A film tension sensor has a roller on two arms that swing about a common upright shaft. That shaft is your part.

Heights are from the floor plate's top. The shaft turns 30° in two bronze bushes of 12 mm bore: one from -9 to 3 mm, the other from 538 to 550 mm. The steel arms are 8 mm thick with 12.2 mm bores. They sit at 3 to 11 mm and 529 to 537 mm, with the roller between them, 52 mm from the shaft.

A 6 x 3 mm magnet goes on the shaft's upper end, for a sensor at 556 mm. The film loads the roller with up to 170 N, evenly along its length, but the spring that balances it acts on the upper arm only. Both arms must move as one. 300 a year.

As the spring holds only the upper arm, the lower one's share passes through the shaft as torque: 170 N x 52 mm / 2 = 4.4 Nm. Stiffness therefore decides the diameter. At 16 mm over 518 mm the twist is about 0.25°, which moves the roller's lower end by some 0.2 mm.

The shaft is turned from 16 mm bright bar, whose outside stays as it is. Both ends are turned down to 11.96 mm for the bushes. The shoulders are 518 mm apart, so they set the arms' distance by themselves when these are pushed on and welded. S235 suits that weld.

Each journal is 22 mm long: 8 mm through the arm, the rest through the whole bush. The upper end comes to 551 mm, and with the 3 mm magnet to 554 mm, 2 mm below the sensor. The journals are masked when shaft and arms are plated.

CAD program (build123d, mm):

```python
"""Dancer shaft, upright as in use. z = 0 is its lower end, 11 mm below the floor plate's top."""

import math
from build123d import *

PITCH = {3: 0.5, 4: 0.7, 5: 0.8, 6: 1.0, 8: 1.25, 10: 1.5}
IDLER_L = 518
DANCER_BAR = 16
DANCER_JOURNAL = 22
DANCER_PIVOT = 12


def spun(*profile):
    """A solid of revolution about z, from (radius, z) corners."""
    return Solid.revolve(Face(Wire.make_polygon([(r, 0, z) for r, z in profile])), 360, Axis.Z)


def tap_hole(d, depth):
    """A blind tapped hole going down from z = 0, with the drill's run-out and point."""
    core, floor = (d - PITCH[d]) / 2, depth + 3 * PITCH[d]
    return spun((0, 0), (d / 2, 0), (d / 2, -depth), (core, -depth), (core, -floor), (0, -floor - core * math.tan(math.radians(31))))


def facing(point, way):
    """A place at point with its z along way."""
    return Location(Plane(point, z_dir=way))


def shaft(*steps, taps=(), edge=0.8):
    """A turned shaft from z = 0 through steps of (diameter, length), chamfered at both ends; taps are (0 or 1 for the end, thread, depth)."""
    profile, z = [], 0
    for d, length in steps:
        profile += [(d / 2, z), (d / 2, z + length)]
        z += length
    first, last = profile[0][0], profile[-1][0]
    with BuildPart() as part:
        add(spun((0, 0), (first - edge, 0), (first, edge), *profile[1:-1], (last, z - edge), (last - edge, z), (0, z)))
        for end, d, depth in taps:
            add(facing((0, 0, z * end), (0, 0, 2 * end - 1)) * tap_hole(d, depth), mode=Mode.SUBTRACT)
    return part.part


journal = (DANCER_PIVOT - 0.04, DANCER_JOURNAL)

result = shaft(journal, (DANCER_BAR, IDLER_L), journal, edge=0.5)
```
